Please design the rod-end cap of a 50 mm bore air cylinder; 50,000 a year. It closes the barrel, guides and seals the rod, and holds the air port and an adjustable end cushion.

Datum is the barrel's end face.
- Barrel: 55 x 50 mm, with a 2.8 mm lead-in. The piston's 38 mm hub stops 7 mm inside it.
- Corners: four sleeve nuts, 10 x 20 mm, on a 47 mm square, bearing 6.5 mm outside the datum with 5 kN each.
- Rod 20 mm; bush 23 x 15 mm; snap-in rod seal 30 mm across, 6.7 mm deep.
- Cushion: 24 mm sleeve reaching 24 mm ahead of the piston; floating seal 31 x 4.6 mm.
- Cushion needle: M5 x 0.5, 8 mm bore, 2 mm seat, on the port's side.
- Port for R 1/4 fittings.
- Outside: brackets with a 38 H11 locating bore.

Air is 1.0 MPa, proof 1.5 MPa, -20 to 70 °C. Stay within 70 mm square.

So many passages and seats in one piece, 50,000 times a year, call for a die casting in A380, with the spigot, boss, bores and threads machined.

The block is 62 mm square and 27.5 mm thick. Pockets up to 23 mm deep, with 1.5° draft, core out the outer face and leave eight ribs round the hub. Over the port the pocket stops at 8 mm, which leaves at least 2.4 mm of metal above the thread; a gable adds more over its crown.

A 37.8 mm boss, 15 mm long, fits the brackets' bore. It also houses the rod seal and the start of the bush, with a 2.5 mm shoulder between them that stops the bush when it is pressed in.

The 49.9 mm spigot enters the barrel by 7 mm. Its O-ring groove starts at 3.3 mm, past the barrel's lead-in. Four cast slots cross the ring where the piston lands, so that air can get behind it. Each nut seat carries 5 kN on 44 mm², 113 MPa.

CAD program (CadQuery, mm):

```python
"""Front cap. The block's outer face is z = 0 and the spigot points to +z, so the barrel's end face, the brief's datum, is z = 27.5; the port faces -y."""

import math
import cadquery as cq

BARREL_LEAD = 2.8  # opens the mouth to 52 for the piston seal, which is 51.5 across when stretched into its groove
LEAD_ANGLE = 20  # of most lead-ins for a seal
CAP_W = 62
CAP_T = 27.5
CAP_CORNER_R = 2
CAP_BEVEL = 0.8
SIDE_DRAFT, POCKET_DRAFT = 0.7, 1.5
POCKET_W = 57.5
POCKET_CORNER_R = 2.5
POCKET_DEPTH = 23
POCKET_OVER_PORT = 8
POCKET_OVER_NEEDLE = 12.5
PORT_RIDGE_SUNK, PORT_RIDGE_TOP = 1, 2.5  # gable over the port, in the front face
PORT_RIDGE_FEET = (12, 3)  # its width at the rim and inside the hub
SAVER_W, SAVER_L, SAVER_OFFSET, SAVER_FROM_HUB, SAVER_OUT = 3.2, 10, 3, 2.5, 25  # a slot that cores out the metal between port and needle
CELL_CORNER_R = 1.6
CELL_FLOOR_R = 0.8
CORNER_BOSS_R = 7
RIBS = 8
RIB_W = 2
RIB_SUNK, RIB_CROWN = 3.5, 0.7
FRONT_HUB_D = 40
BOSS_FIT_D, BOSS_L, BOSS_BEVEL = 38, 15, 1  # locating boss for the 38 H11 bore of this series' flange and foot
BOSS_PLAY = 0.2  # leaves it within 38 d11, bare or painted
SPIGOT_D, SPIGOT_L, SPIGOT_LEAD = 49.9, 7, 0.8
SPIGOT_GROOVE_D, SPIGOT_GROOVE_W, SPIGOT_GROOVE_AT = 47.8, 2.1, BARREL_LEAD + 0.5  # the O-ring lies beyond the barrel's lead-in
TROUGH_ID, TROUGH_OD, TROUGH_DEPTH, TROUGH_DRAFT = 36, 43.5, 8, 2  # cores out the spigot and gathers the cushion's air
AIR_SLOTS, AIR_SLOT_W, AIR_SLOT_DEPTH, AIR_SLOT_FLANK = 4, 6, 1, 30  # cast across the ring that stops the piston, to let the air behind it
CAVITY_D, CAVITY_EDGE = 24.8, 0.2  # bored close round the cushion sleeve, so that its shoulder backs the seal's lip
GALLERY_D, GALLERY_AT, GALLERY_W = 26, 13, 8  # leads the port's air round the sleeve
MOUTH_D, MOUTH_L = 28, 2  # lip that keeps the cushion seal in
CUSHION_GROOVE_D, CUSHION_GROOVE_W = 32, 5.2
SEAL_SEAT_D = 30
SEAL_SEAT_L = 7
SNAP_GROOVE_D, SNAP_GROOVE_W, SNAP_GROOVE_AT = 32.2, 2.5, 1.5
LAND_D, LAND_L = 20.6, 2.5  # shoulder between rod seal and bush; it stops the press
BUSH_OD = 23
BUSH_L = 15
BUSH_LEAD = 1
BREAK = 0.5
PORT_AT, PORT_OFFSET = 17, 8
PORT_D = 13.157
PORT_TAP_L = 15  # the full thread and three pitches of the tap's lead
PORT_DRILL_D, PORT_DRILL_L = 11.5, 17
PORT_MOUTH_D = 14.5
PASSAGE_D, PASSAGE_L = 7, 26
NEEDLE_AT, NEEDLE_OFFSET = 19.5, 10
RECESS_D, RECESS_L = 11, 2.5
NEEDLE_BORE_D, NEEDLE_BORE_L, NEEDLE_BORE_LEAD = 8, 10.7, 30
NEEDLE_M, NEEDLE_PITCH, NEEDLE_TAP_L = 5, 0.5, 16.3
NEEDLE_DRILL_D, NEEDLE_DRILL_L = NEEDLE_M - NEEDLE_PITCH, 17.5
SEAT_D, SEAT_L = 2, 25
BLEED_D, BLEED_DEPTH = 1.5, 14.5  # from the spigot's trough to the room round the needle's cone
DRILL_POINT = 140
TIE_SQUARE = 47
TIE_HOLE_D, TIE_MOUTH_D = 6.3, 7.1
NUT_SEAT_D, NUT_SEAT_EDGE = 10.3, 0.1
NUT_SUNK = 1
NUT_L = 20
PARTING = CAP_T - CAP_BEVEL
SPIGOT_END = CAP_T + SPIGOT_L
CAVITY_TOP = SPIGOT_END - MOUTH_L - CUSHION_GROOVE_W
BUSH_AT = SEAL_SEAT_L + LAND_L - BOSS_L
CAVITY_END = BUSH_AT + BUSH_L
BOSS_D = BOSS_FIT_D - BOSS_PLAY
NUT_SEAT_L = NUT_SUNK + NUT_L
POINT_SLOPE = 1 / math.tan(math.radians(DRILL_POINT / 2))
LEAD_SLOPE = math.tan(math.radians(LEAD_ANGLE))
SEAT_EDGE = NEEDLE_DRILL_L + (NEEDLE_DRILL_D - SEAT_D) / 2 * POINT_SLOPE
TIE_POINTS = [(x * TIE_SQUARE / 2, y * TIE_SQUARE / 2) for x, y in ((1, 1), (-1, 1), (-1, -1), (1, -1))]
FRONT = -1  # the side of the cap's x on which its port lies


def round_piece(points, plane="XZ"):
    """A round piece from its half section (radius, height), turned about the plane's y."""
    return cq.Workplane(plane).polyline(points).close().revolve(360, (0, 0, 0), (0, 1, 0))


def drilled(d, depth):
    """The foot of a drilled hole, from its full diameter to the point."""
    return [(d / 2, depth), (0, depth + d / 2 * POINT_SLOPE)]


def port_face(x, z):
    """A plane with its origin on the cap's port face, whose y points into the cap."""
    return cq.Plane(origin=(x, -CAP_W / 2, z), xDir=(1, 0, 0), normal=(0, 0, 1))


def stepped_hole(points, plane="XZ"):
    """A round hole (radius, depth) along the plane's y."""
    return round_piece([(0, 0), *points], plane)


def cap_outline(z, inset=0):
    """The rounded square of a cap at height z; the sides lean in from the die's parting."""
    inset += (PARTING - min(z, PARTING)) * math.tan(math.radians(SIDE_DRAFT))
    outline = cq.Sketch().rect(CAP_W - 2 * inset, CAP_W - 2 * inset).vertices().fillet(CAP_CORNER_R - inset)
    return outline.reset().moved(cq.Location((0, 0, z)))


def pocket_outline(z):
    """What the rim and the four corner bosses leave open at depth z."""
    inset = z * math.tan(math.radians(POCKET_DRAFT))
    half = POCKET_W / 2 - inset
    boss_w = 2 * (CORNER_BOSS_R + inset)
    pitch = TIE_SQUARE + 2 * CORNER_BOSS_R
    return (
        cq.Sketch()
        .rect(2 * half, 2 * half)
        .rarray(pitch, pitch, 2, 2)
        .rect(boss_w + 2 * CORNER_BOSS_R, boss_w + 2 * CORNER_BOSS_R, mode="s")
        .reset()
        .vertices()
        .filter(lambda v: max(abs(v.X), abs(v.Y)) > half - 0.01)
        .fillet(POCKET_CORNER_R - inset)
        .reset()
        .vertices()
        .filter(lambda v: abs(abs(v.X) - abs(v.Y)) < 0.01)
        .fillet(boss_w / 2)
        .reset()
    )


def port_ridge():
    """The gable that stands over the front cap's port, from the rim to the hub."""
    top, low = PORT_RIDGE_TOP / 2, POCKET_OVER_PORT + BREAK
    gables = []
    for out, foot in zip((POCKET_W / 2 + BREAK, FRONT_HUB_D / 2 - PORT_OFFSET / 2), PORT_RIDGE_FEET):
        gable = (
            cq.Sketch()
            .polygon([(-foot / 2, low), (-top, PORT_RIDGE_SUNK), (top, PORT_RIDGE_SUNK), (foot / 2, low), (-foot / 2, low)])
            .vertices("<Y")
            .fillet(CELL_FLOOR_R)
            .reset()
        )
        gables.append(gable.moved(cq.Location((FRONT * PORT_OFFSET, 0, out))))
    return cq.Workplane("XZ").placeSketch(*gables).loft(ruled=True)


def cap_pockets():
    """The cored room in the cap's outer face: a ring round the hub, and eight deep cells between the ribs."""
    slope = math.tan(math.radians(POCKET_DRAFT))
    hub_r = FRONT_HUB_D / 2 + RIB_SUNK * slope
    rib_angles = [k * 360 / RIBS for k in range(RIBS // 2)]

    def beside_rib(v):
        across = [v.X * math.sin(math.radians(a)) - v.Y * math.cos(math.radians(a)) for a in rib_angles]
        return any(abs(abs(d) - RIB_W / 2) < 0.001 for d in across)

    cells = pocket_outline(RIB_SUNK).circle(hub_r, mode="s")
    for angle in rib_angles:
        cells = cells.rect(2 * CAP_W, RIB_W, angle=angle, mode="s")
    cells = cells.reset().vertices().filter(beside_rib).fillet(CELL_CORNER_R).reset()

    room = (
        cq.Workplane("XY")
        .placeSketch(pocket_outline(0))
        .extrude(RIB_SUNK, taper=POCKET_DRAFT)
        .cut(cq.Workplane(obj=cq.Solid.makeCone(FRONT_HUB_D / 2, hub_r, RIB_SUNK)))
    )
    crown = (  # the round crown of two opposite ribs
        cq.Workplane("YZ")
        .moveTo(-RIB_W / 2, RIB_SUNK)
        .threePointArc((0, RIB_SUNK - RIB_CROWN), (RIB_W / 2, RIB_SUNK))
        .close()
        .extrude(CAP_W, both=True)
    )
    for angle in rib_angles:
        room = room.cut(crown.rotate((0, 0, 0), (0, 0, 1), angle))
    for face in cells.moved(cq.Location((0, 0, RIB_SUNK))):
        middle = face.Center()
        depth = POCKET_DEPTH
        if -middle.y > abs(middle.x):
            depth = POCKET_OVER_PORT if middle.x * FRONT > 0 else POCKET_OVER_NEEDLE
        cell = cq.Workplane(obj=cq.Solid.extrudeLinear(face, cq.Vector(0, 0, depth - RIB_SUNK), POCKET_DRAFT))
        room = room.union(cell.faces(">Z").edges().fillet(CELL_FLOOR_R))
    near = FRONT_HUB_D / 2 + SAVER_FROM_HUB
    saver = (
        cq.Workplane("XY", origin=(0, 0, POCKET_OVER_NEEDLE - CELL_FLOOR_R))
        .center(-FRONT * SAVER_OFFSET, -(near + SAVER_OUT) / 2)
        .slot2D(SAVER_OUT - near + SAVER_W, SAVER_W, 90)
        .extrude(SAVER_L + CELL_FLOOR_R, taper=POCKET_DRAFT)
    )
    return room.union(saver).cut(port_ridge())


def cap_block():
    """The cap's square block with its pockets, before any bore."""
    outlines = [cap_outline(0, CAP_BEVEL), cap_outline(CAP_BEVEL), cap_outline(PARTING), cap_outline(CAP_T, CAP_BEVEL)]
    return cq.Workplane("XY").placeSketch(*outlines).loft(ruled=True).cut(cap_pockets())


def spigot_trough():
    """The cast ring groove in the spigot's face."""
    floor = SPIGOT_END - TROUGH_DEPTH
    lean = TROUGH_DEPTH * math.tan(math.radians(TROUGH_DRAFT))
    trough = round_piece([(TROUGH_ID / 2, SPIGOT_END), (TROUGH_ID / 2 + lean, floor),
                          (TROUGH_OD / 2 - lean, floor), (TROUGH_OD / 2, SPIGOT_END)])
    return trough.faces("<Z").edges("%CIRCLE").fillet(BREAK)


def air_slots():
    """The cast slots from the cavity's mouth to the trough."""
    floor = SPIGOT_END - AIR_SLOT_DEPTH
    half, flare = AIR_SLOT_W / 2, AIR_SLOT_DEPTH * math.tan(math.radians(AIR_SLOT_FLANK))
    pair = (  # two opposite slots
        cq.Workplane("YZ")
        .polyline([(-half, floor), (half, floor), (half + flare, SPIGOT_END), (-half - flare, SPIGOT_END)])
        .close()
        .extrude((TROUGH_ID + TROUGH_OD) / 4, both=True)
    )
    slots = pair
    for k in range(1, AIR_SLOTS // 2):
        slots = slots.union(pair.rotate((0, 0, 0), (0, 0, 1), k * 360 / AIR_SLOTS))
    return slots


def cap_with_airways(outside):
    """Spigot, cushion cavity, port, needle bore, bleed hole and tie-rod holes."""
    groove_z = CAP_T + SPIGOT_GROOVE_AT
    spigot = [(0, CAP_T), (SPIGOT_D / 2, CAP_T), (SPIGOT_D / 2, groove_z), (SPIGOT_GROOVE_D / 2, groove_z),
              (SPIGOT_GROOVE_D / 2, groove_z + SPIGOT_GROOVE_W), (SPIGOT_D / 2, groove_z + SPIGOT_GROOVE_W),
              (SPIGOT_D / 2, SPIGOT_END - SPIGOT_LEAD), (SPIGOT_D / 2 - SPIGOT_LEAD * LEAD_SLOPE, SPIGOT_END), (0, SPIGOT_END)]
    bore_r, gallery_end = CAVITY_D / 2, GALLERY_AT + GALLERY_W
    cavity = [(0, CAVITY_END), (bore_r, CAVITY_END), (bore_r, GALLERY_AT), (GALLERY_D / 2, GALLERY_AT),
              (GALLERY_D / 2, gallery_end), (bore_r, gallery_end), (bore_r, CAVITY_TOP - CAVITY_EDGE),
              (bore_r + CAVITY_EDGE, CAVITY_TOP), (CUSHION_GROOVE_D / 2, CAVITY_TOP), (CUSHION_GROOVE_D / 2, SPIGOT_END - MOUTH_L),
              (MOUTH_D / 2, SPIGOT_END - MOUTH_L), (MOUTH_D / 2, SPIGOT_END - BREAK), (MOUTH_D / 2 + BREAK, SPIGOT_END), (0, SPIGOT_END)]
    port = [(PORT_MOUTH_D / 2, 0), (PORT_D / 2, (PORT_MOUTH_D - PORT_D) / 2), (PORT_D / 2, PORT_TAP_L),
            (PORT_DRILL_D / 2, PORT_TAP_L), *drilled(PORT_DRILL_D, PORT_DRILL_L)]
    needle_bore = [(RECESS_D / 2 + BREAK, 0), (RECESS_D / 2, BREAK), (RECESS_D / 2, RECESS_L),
                   (NEEDLE_BORE_D / 2 + BREAK * math.tan(math.radians(NEEDLE_BORE_LEAD)), RECESS_L), (NEEDLE_BORE_D / 2, RECESS_L + BREAK),
                   (NEEDLE_BORE_D / 2, NEEDLE_BORE_L), (NEEDLE_M / 2, NEEDLE_BORE_L), (NEEDLE_M / 2, NEEDLE_TAP_L),
                   (NEEDLE_DRILL_D / 2, NEEDLE_TAP_L), (NEEDLE_DRILL_D / 2, NEEDLE_DRILL_L), (SEAT_D / 2, SEAT_EDGE), *drilled(SEAT_D, SEAT_L)]
    port_plane = port_face(FRONT * PORT_OFFSET, PORT_AT)
    port_hole = stepped_hole(port, port_plane)
    needle_hole = stepped_hole(needle_bore, port_face(-FRONT * NEEDLE_OFFSET, NEEDLE_AT))
    passage = stepped_hole([(PASSAGE_D / 2, 0), *drilled(PASSAGE_D, PASSAGE_L)], port_plane)
    bleed_plane = cq.Plane(origin=(-FRONT * NEEDLE_OFFSET, BLEED_DEPTH - CAP_W / 2, SPIGOT_END), xDir=(1, 0, 0), normal=(0, 1, 0))
    bleed_hole = stepped_hole([(BLEED_D / 2, 0), *drilled(BLEED_D, SPIGOT_END - NEEDLE_AT)], bleed_plane)
    tie_hole = stepped_hole([(NUT_SEAT_D / 2 + NUT_SEAT_EDGE, 0), (NUT_SEAT_D / 2, NUT_SEAT_EDGE), (NUT_SEAT_D / 2, NUT_SEAT_L), (TIE_HOLE_D / 2, NUT_SEAT_L),
                             (TIE_HOLE_D / 2, CAP_T - (TIE_MOUTH_D - TIE_HOLE_D) / 2), (TIE_MOUTH_D / 2, CAP_T), (0, CAP_T)])
    cap = (
        outside
        .union(round_piece(spigot))
        .cut(spigot_trough())
        .cut(air_slots())
        .cut(round_piece(cavity))
        .cut(port_hole)
        .cut(passage)
        .cut(needle_hole)
        .cut(bleed_hole)
    )
    for x, y in TIE_POINTS:
        cap = cap.cut(tie_hole.translate((x, y, 0)))
    return cap


snap_z, seat_z = SNAP_GROOVE_AT - BOSS_L, SEAL_SEAT_L - BOSS_L
boss = [(0, 0), (BOSS_D / 2, 0), (BOSS_D / 2, BOSS_BEVEL - BOSS_L), (BOSS_D / 2 - BOSS_BEVEL, -BOSS_L), (0, -BOSS_L)]
rod_bore = [(0, -BOSS_L), (SEAL_SEAT_D / 2 + BREAK, -BOSS_L), (SEAL_SEAT_D / 2, BREAK - BOSS_L), (SEAL_SEAT_D / 2, snap_z),
            (SNAP_GROOVE_D / 2, snap_z), (SNAP_GROOVE_D / 2, snap_z + SNAP_GROOVE_W), (SEAL_SEAT_D / 2, snap_z + SNAP_GROOVE_W),
            (SEAL_SEAT_D / 2, seat_z), (LAND_D / 2, seat_z), (LAND_D / 2, BUSH_AT), (BUSH_OD / 2, BUSH_AT),
            (BUSH_OD / 2, CAVITY_END - BUSH_LEAD), (BUSH_OD / 2 + BUSH_LEAD * LEAD_SLOPE, CAVITY_END), (0, CAVITY_END)]

result = cap_with_airways(cap_block()).union(round_piece(boss)).cut(round_piece(rod_bore))
```
